A crawler's wheel leg is a flat gear case 22.5 mm thick, too thin to hold an overhung wheel shaft steady. This part carries the shaft's inner bearing on the case's inboard side. Distances are from that inboard face.
- Bearing: 15 x 32 x 9, from 8 to 17 mm inboard, with up to 419 N of side load. Its outer ring is pressed in.
- The case has a 36 mm bore, 9 deep, and four M3 threads on a 24 mm radius round it.
- A gear hub of 26 mm diameter turns in that bore, from 4 mm inside the face.
- A 60 mm cap closes the inboard end at 22 mm. Its spigot enters 4.8 mm and carries an O-ring for a 32 mm bore.
- The joint to the case must hold out 1 bar of water. Grease must be added, and the leg leak-tested, without dismantling.
- 400 a year.

Set inboard, this bearing stands much farther from its partner than the case's thickness would allow. Everything about it is round, so it is turned and bored from aluminium 6061, then drilled and anodised.

A 35.94 mm spigot, 7 mm long, centres it in the case. An O-ring groove in the spigot seals the joint, and the 60 mm flange seats metal on metal, so the rubber doesn't decide where the bearing sits.

The bearing's bore is 31.99 mm, a press fit, and ends on a shoulder 8 mm from the case. Beyond the shoulder the hole is 28 mm, which clears the 26 mm gear hub by 1 mm all round. The same bore, open at the other end, takes the cap's spigot.

Four 3.4 mm holes run right through, so one set of long screws clamps cap and boss to the case. An M5 hole in the side, between bearing and case, is both grease port and test port.

The part in CadQuery (millimetres):

```python
"""Bearing boss."""

import cadquery as cq

CLEARANCE = {1.6: 1.8, 2: 2.4, 2.5: 2.9, 3: 3.4, 4: 4.5, 5: 5.5, 6: 6.6}  # ISO 273, medium
SEAT = 0.01
PILOT = 0.06
LEAD_IN = 0.4
GROOVE_W = 2
GROOVE_DEEP = 1.2
B6002 = (15, 32, 9, 20.4)
LEG_BORE = 36
BOSS_D = 60
BOSS_L = 22
BOSS_BOLT_R = 24
BOSS_CAP_SPIGOT = 5
BOSS_PLUG_AT = -5
INNER_BEARING_AT = BOSS_CAP_SPIGOT - BOSS_L

boss_r = BOSS_D / 2
spigot_r = (LEG_BORE - PILOT) / 2
groove_r = LEG_BORE / 2 - GROOVE_DEEP
seat_r = (B6002[1] - SEAT) / 2
seat_end = INNER_BEARING_AT + B6002[2]
bore_r = 28 / 2
top = 7
groove_at = 3

# (radius, z), up the outside and back down the inside
half_section = [
    (boss_r - LEAD_IN, -BOSS_L),
    (boss_r, -BOSS_L + LEAD_IN),
    (boss_r, -LEAD_IN),
    (boss_r - LEAD_IN, 0),
    (spigot_r, 0),
    (spigot_r, groove_at - GROOVE_W / 2),
    (groove_r, groove_at - GROOVE_W / 2),
    (groove_r, groove_at + GROOVE_W / 2),
    (spigot_r, groove_at + GROOVE_W / 2),
    (spigot_r, top - LEAD_IN),
    (spigot_r - LEAD_IN, top),
    (bore_r + LEAD_IN, top),
    (bore_r, top - LEAD_IN),
    (bore_r, seat_end + LEAD_IN),
    (bore_r + LEAD_IN, seat_end),
    (seat_r, seat_end),
    (seat_r, -BOSS_L + LEAD_IN),
    (seat_r + LEAD_IN, -BOSS_L),
]

bolt_holes = (
    cq.Workplane("XY")
    .polarArray(BOSS_BOLT_R, 45, 360, 4)
    .circle(CLEARANCE[3] / 2)
    .extrude(-BOSS_L)
)

# M5, for the plug of the hole through which the leg is greased and leak-tested
plug_hole = cq.Workplane("YZ", origin=(0, 0, BOSS_PLUG_AT)).circle(5 / 2).extrude(BOSS_D / 2)

result = (
    cq.Workplane("XZ")
    .polyline(half_section)
    .close()
    .revolve(360, (0, 0, 0), (0, 1, 0))
    .cut(bolt_holes)
    .cut(plug_hole)
)
```
